A pool cleaner trails a soft hose that whips over the floor and stirs up dust. This fitting ends the hose: it makes the jet that drives the whipping, and carries a foam scrubber.

The hose is 14 mm outside with a 9.5 mm bore, and brings water at nearly 2 bar. Measured from the rear face of the last wear ring, which is 34 mm across and turns loosely on the hose, the hose ends at 23 mm. The scrubber is a foam sleeve 55 mm long, 54 mm outside, with a 22.4 mm bore. It starts at 37 mm; owners replace it by hand, and it must not creep off.

The jet should push with about 3 N, even inside the scrubber. Hose and fitting have to stay together without a clamp. Floor contact, chlorine and sun all day. 40,000 a year.

A push of 3 N at 18 m/s needs 3 / (1,000 × 18²) = 9.3 mm², so the jet's bore is 3.5 mm. A jet blowing into a closed tube would lose its push. Four slots between prongs therefore let in pool water, through about 170 mm², and jet and water leave together through a 19 mm tube.

The hose goes over a barb 10.3 mm across, inside a socket that is slightly tight on its outside. Squeezed between the two, it holds without a clamp. Thin webs join socket and prongs.

The tube is 24 mm outside, so the foam stretches onto it. Three barbs, 2 mm high, have their square faces toward the hose: the foam slides on easily and grips when it is dragged back. Ribs in front give fingers a hold.

ASA stands the sun. The piece is moulded, with the core forming the tube and a slide on each side for ribs and barbs.

The model, in FreeCAD:

```python
"""Tail end. Four prongs and a ribbed neck round a socket that squeezes the hose on a barb, and a barbed tube that carries the scrubber.

z runs from the prongs' front ends, 1 mm behind the wear ring's rear face, toward the free end."""

import math
import FreeCAD as App
import Part
from FreeCAD import Vector

HOSE_R = 7
HOSE_BORE = 4.75
FOAM_L = 55
END_R = 12
END_NECK = 36
PRONGS, PRONG_R, PRONG_L, SLOT_W, SLOT_L, END_RIBS, END_RIB_R, END_RIB_STEP = 4, 14, 24, 7, 21, 3, 14.8, 4
MIXER_Z, MIXER_R, HOSE_SOCKET_Z, HOSE_SOCKET_R = 30, 9.5, 8, 8.5
FOAM_BARBS = (48, 62, 76)
FOAM_BARB_H = 2
FOAM_BARB_L = 7
TAIL_JET_D = 3.5


def outline(corners):
    """A face through (x, z) corners; a third number rounds that corner."""
    points, runs = [Vector(c[0], 0, c[1]) for c in corners], []
    for k, corner in enumerate(corners):
        p = points[k]
        if len(corner) == 2:
            runs.append((p,))
            continue
        a, b = (points[k - 1] - p).normalize(), (points[(k + 1) % len(points)] - p).normalize()
        half = a.getAngle(b) / 2
        reach = corner[2] / math.tan(half)
        runs.append((p + a * reach, p + (a + b).normalize() * (corner[2] / math.sin(half) - corner[2]), p + b * reach))
    edges = []
    for run, following in zip(runs, runs[1:] + runs[:1]):
        if len(run) == 3:
            edges.append(Part.Arc(*run).toShape())
        edges.append(Part.makeLine(run[-1], following[0]))
    return Part.Face(Part.Wire(edges))


def turned(profile, seam=180 / PRONGS):
    """An (r, z) profile revolved about z, with its seam at the given angle."""
    face = outline(profile).rotated(Vector(0, 0, 0), Vector(0, 0, 1), seam)
    return face.revolve(Vector(0, 0, 0), Vector(0, 0, 1), 360)


def web(start, end, thickness, z0, z1, slope):
    """A rib along x, thickest at z0."""
    wires = []
    for z in (z0, z1):
        by = slope * abs(z - z0)
        x0, x1, y = start + by, end - by, thickness / 2 - by
        wires.append(Part.makePolygon([Vector(x0, -y, z), Vector(x1, -y, z), Vector(x1, y, z), Vector(x0, y, z), Vector(x0, -y, z)]))
    return Part.makeLoft(wires, True, True)


def around(shape, count, start=0.0):
    return [shape.rotated(Vector(0, 0, 0), Vector(0, 0, 1), start + 360 * k / count) for k in range(count)]


END_SOCKET = 22
END_L, JET_Z, FIRST_RIB_Z = END_NECK + FOAM_L + 1, END_SOCKET + 2.2, END_NECK - END_RIB_STEP * (END_RIBS - 1)


def prong_slots():
    slot = outline([(-SLOT_W / 2 - 0.3, -1), (SLOT_W / 2 + 0.3, -1), (SLOT_W / 2, SLOT_L, SLOT_W / 2 - 0.2), (-SLOT_W / 2, SLOT_L, SLOT_W / 2 - 0.2)])
    slot.translate(Vector(0, HOSE_SOCKET_R + 1, 0))
    return around(slot.extrude(Vector(0, PRONG_R - HOSE_SOCKET_R, 0)), PRONGS, 180 / PRONGS)


def mixing_tube():
    """The room that the jet blows into."""
    return turned([(0, JET_Z), (HOSE_SOCKET_R, JET_Z), (HOSE_SOCKET_R + 0.06, MIXER_Z), (MIXER_R, MIXER_Z), (MIXER_R + 0.6, END_L), (0, END_L)])


jet = TAIL_JET_D / 2
ribs = [p for z in range(FIRST_RIB_Z, END_NECK + 1, END_RIB_STEP) for p in ((END_RIB_R, z - 2.2, 0.6), (END_RIB_R, z - 0.6, 0.6), (END_R + 0.2, z), (END_R + 0.2, z + 1.2))][:-2]
teeth = [p for z in FOAM_BARBS for p in ((END_R, z), (END_R + FOAM_BARB_H, z + 0.1), (END_R + FOAM_BARB_H, z + 0.7), (END_R, z + FOAM_BARB_L))]
shell = turned([(0, 0), (PRONG_R - 0.25, 0, 0.8), (PRONG_R, PRONG_L + 0.6), *ribs, (END_R, END_NECK), *teeth, (END_R, END_L), (0, END_L)])
# this seam lies under a web
hollow = turned([(0, 0), (END_R + 0.25, 0), (END_R, PRONG_L), (MIXER_R, MIXER_Z), (0, MIXER_Z)], 0)
barb = [(HOSE_BORE + 0.4, END_SOCKET), (HOSE_BORE + 0.2, 10.2), (HOSE_BORE + 0.4, 10), (HOSE_BORE - 0.4, 6), (3.3, 6), (2.9, END_SOCKET - 3), (jet, END_SOCKET), (jet, JET_Z)]
socket = turned([(HOSE_SOCKET_R, JET_Z), (HOSE_SOCKET_R - 0.2, HOSE_SOCKET_Z), (HOSE_R + 0.1, HOSE_SOCKET_Z), (HOSE_R - 0.1, END_SOCKET), *barb])
rib = web(HOSE_R + 0.4, PRONG_R - 1, 2, MIXER_Z, HOSE_SOCKET_Z + 1, 0.01).common(turned([(0, 0), (PRONG_R - 1, 0), (PRONG_R - 1, PRONG_L), (MIXER_R + 1, MIXER_Z), (0, MIXER_Z)]))

fitting = shell.cut(hollow).fuse([socket, *around(rib, PRONGS)]).removeSplitter()
fitting = fitting.cut([mixing_tube(), *prong_slots()]).removeSplitter()

result = fitting
Part.show(result)
```
